This housing is the first moving link of a welding robot arm: it holds the drive that turns it about the vertical base axis, and carries the next joint on its side. From the turning seam upward, the drive has a Ø110 gear and flange that end at 46 mm, fixed by twelve M4 screws on Ø102 from above, then a Ø92 motor, with boards up to a cap at 136 mm (four M3 on Ø104); a long key must also reach twelve screws on Ø100 below the gear. Out of the drive's flange, also on Ø102, stand two M3 screw heads, 3 mm high, at 135° and 315° from the side port (anticlockwise from above), and a Ø4 dowel, 5 mm high, at 225°. A lip seal on the drive, 1.5 to 5.5 mm up, runs in a Ø112 bore of the housing. The next joint's axis is level, 73 mm up, and its flange meets the housing 65 mm from the base axis with a Ø62 spigot 3 mm long, twelve M4 screws on Ø100, a Ø4 dowel at radius 38.5 and twelve M4 screw heads on Ø77, the pattern turned by 4°; it brings up to 200 N m when a brake catches, cables pass through its middle, and we need 1,000 a year, for dusty, splashed workshops.

Two crossing hollows, one of them closed by a wall, call for a casting. Gravity die casting in A356 on a sand core forms the undercut behind the side port, which no drawn steel core could leave. The seats are then bored and the outside painted.

The barrel is Ø116, which leaves 3 mm round the gear seat. A web above the gear takes the twelve screws; it is 7 mm thick under their heads and has a Ø92.6 bore for the motor. Twelve Ø4.2 holes in it let the key through.

Above the web, the side port has a wall of 3.75 mm. With the web it encloses some 7,400 mm². At 200 N m its shear is 200,000 / (2 × 7,400 × 3.75) = 3.6 MPa, so casting sets the thickness, not strength. Below the web's top the port is solid, with a lump some 20 mm thick on either side of the gear seat; the foundry must chill or feed both, or they shrink porous beside the seat and the threads. The port's end wall is 12 mm thick, for M4 threads 8 mm deep and pockets for the screw heads. On its upright middle line the barrel's hollow leaves only 10 mm, still more than the 9.4 mm to which the threads are drilled. A Ø36 hole passes the cables. Four bosses inside the rim take the cap's screws, and a notch at the seam marks the joint's zero.

The model, in CadQuery:

```python
"""Shoulder housing."""

import math
import cadquery as cq

SEAM, PLAY, LEAD = 0.5, 0.04, 0.5  # gap at a turning seam, play of a pilot, lead-in chamfer
SLIP = 0.1
PITCH = {3: 0.5, 4: 0.7}
CLEARANCE = {4: 4.5}
CAP_HEAD = {3: 5.5, 4: 7}  # ISO 4762: head
RUN_OUT = 2  # pitches of drilled hole under a blind thread

d, rim, port_z, port_x, blend = 116, 136, 73, 65, 6  # housing
cap_circle, cap_m = 104, 3  # cap and orange ring
room, port_wall, port_hole, web, boss = 110, 12, 36, 7, 8  # inside of the housing
m, count, thread, out_circle, fix_circle = 4, 12, 8, 77, 102
link_circle = 100  # the captive screws that hold the closed drive on its link
hold_m = 3  # what keeps the gear shut and clocked without its housing
pilot, flange_d, flange_t = 62, 107, 4  # output flange
gear_d = 110  # gear
mount_top, barrel = 46, 92  # motor housing

PORT_STEP, CAST_WALL, PILOT_L, BOSS_L, SPOT = 0.25, 4, 3, 10, 1
HOLD_ANGLE = 135
GEAR_DOWEL_ANGLE = 225
ZERO_MARK, ZERO_MARK_L, ZERO_MARK_ANGLE = 2, 4, 270
KEY_HOLE, SEAL_SECTION = 4.2, 2.5  # the way of a hexagon key from the cap to a link screw; the seam's seal
SHOULDER_CLOCK = 4


def around(r, angle):
    return (r * math.cos(math.radians(angle)), r * math.sin(math.radians(angle)))


def circle_of(diameter, count, start=0):
    return [around(diameter / 2, start + 360 * k / count) for k in range(count)]


def level(z):
    return cq.Workplane("XY", origin=(0, 0, z))


def port(x=port_x):
    return cq.Workplane("YZ", origin=(x, 0, port_z))


def holes(face, points, d, depth):
    """A set of like holes that start on a face."""
    return face.pushPoints(points).circle(d / 2).extrude(-depth)


def tapped_holes(face, points, d, depth):
    """Blind threads, each with its drilled hole running on below."""
    drilled = holes(face, points, d - PITCH[d], depth + RUN_OUT * PITCH[d])
    return holes(face, points, d, depth).union(drilled)


def tee():
    """The skin of a housing: a barrel and its side port, blended."""
    side = cq.Workplane(cq.Plane((0, 0, port_z), (0, 0.5, -1), (1, 0, 0)))
    return (
        level(SEAM).circle(d / 2).extrude(rim - SEAM + 2 * blend)
        .rotate((0, 0, 0), (0, 0, 1), 150)
        .union(side.circle(d / 2 - PORT_STEP).extrude(port_x))
        .edges("%BSPLINE").fillet(blend)
        .cut(level(rim).rect(4 * d, 4 * d).extrude(4 * blend))
    )


def housing_mouth():
    """Corners from the seam inward: the track of the seal, room for the link screws' heads, and the lead-in of the gear seat."""
    seal_bore = flange_d + 2 * SEAL_SECTION
    top = flange_t + 1.5 + m
    return [(seal_bore + 2 * LEAD, SEAM), (seal_bore, SEAM + 2 * LEAD), (seal_bore, top), (gear_d + PLAY, top + 3)]


def housing_room():
    """The hollow of a housing: gear seat, web, motor room with four cap bosses, and the way into the port."""
    seat, web_bore = gear_d + PLAY, barrel + 0.6
    corners = [
        (0, SEAM), *housing_mouth(), (seat, mount_top), (web_bore, mount_top),
        (web_bore, web_top), (room, web_top), (room, rim), (0, rim),
    ]
    hollow = (
        cq.Workplane("XZ")
        .polyline([(diameter / 2, z) for diameter, z in corners]).close()
        .revolve(360, (0, 0), (0, 1))
        .rotate((0, 0, 0), (0, 0, 1), 160)
    )
    port_way = (
        port(0).circle(d / 2 - CAST_WALL).extrude(port_x - port_wall)
        .cut(level(0).rect(2 * d, 2 * d).extrude(web_top))
    )
    bosses = (
        level(rim - BOSS_L)
        .polarArray(cap_circle / 2 + boss / 2, 45, 360, 4)
        .slot2D(2 * boss, boss)
        .extrude(BOSS_L)
    )
    return port_way.union(hollow).cut(bosses)


web_top = mount_top + web + SPOT

housing = tee().cut(housing_room())
housing = housing.cut(port().circle(port_hole / 2).extrude(-port_wall))

# pilot with its lead-in
pilot_depth = PILOT_L + LEAD
housing = housing.cut(
    cq.Workplane("XZ", origin=(port_x, 0, port_z))
    .polyline([(0, 0), (0, pilot / 2 + LEAD), (-LEAD, pilot / 2), (-pilot_depth, pilot / 2), (-pilot_depth, 0)])
    .close()
    .revolve(360, (0, 0), (1, 0))
)

# holes through the web, and threads for the cap
top, t = level(web_top), web + SPOT
fixing_circle = circle_of(fix_circle, count)
key_circle = circle_of(link_circle, count, -90 / count)  # a quarter of a pitch from the housing's screws, clear of the cap's bosses
housing = (
    housing
    .cut(holes(top, fixing_circle, CLEARANCE[m], t))
    .cut(holes(top, circle_of(fix_circle, 2, HOLD_ANGLE), CAP_HEAD[hold_m] + 0.5, t))
    .cut(holes(top, [around(fix_circle / 2, GEAR_DOWEL_ANGLE)], m + SLIP, t))
    .cut(holes(top, key_circle, KEY_HOLE, t))
    .cut(holes(top, fixing_circle, CAP_HEAD[m] + 0.6, SPOT))
    .cut(tapped_holes(level(rim), circle_of(cap_circle, 4, 45), cap_m, 7))
)

# threads and dowel seat by which a link takes a drive, and pockets for the heads of its output screws
start = 180 / count + SHOULDER_CLOCK
housing = (
    housing
    .cut(tapped_holes(port(), circle_of(link_circle, count, start), m, thread))
    .cut(holes(port(), [around(out_circle / 2, SHOULDER_CLOCK)], m + SLIP, thread - 1))
    .cut(holes(port(), circle_of(out_circle, count, start), CAP_HEAD[m] + 1, m + LEAD))
)

# the joint's zero is set by this notch
housing = housing.cut(
    level(SEAM).pushPoints([around(d / 2, ZERO_MARK_ANGLE)]).circle(ZERO_MARK / 2).extrude(ZERO_MARK_L)
)

result = housing
```
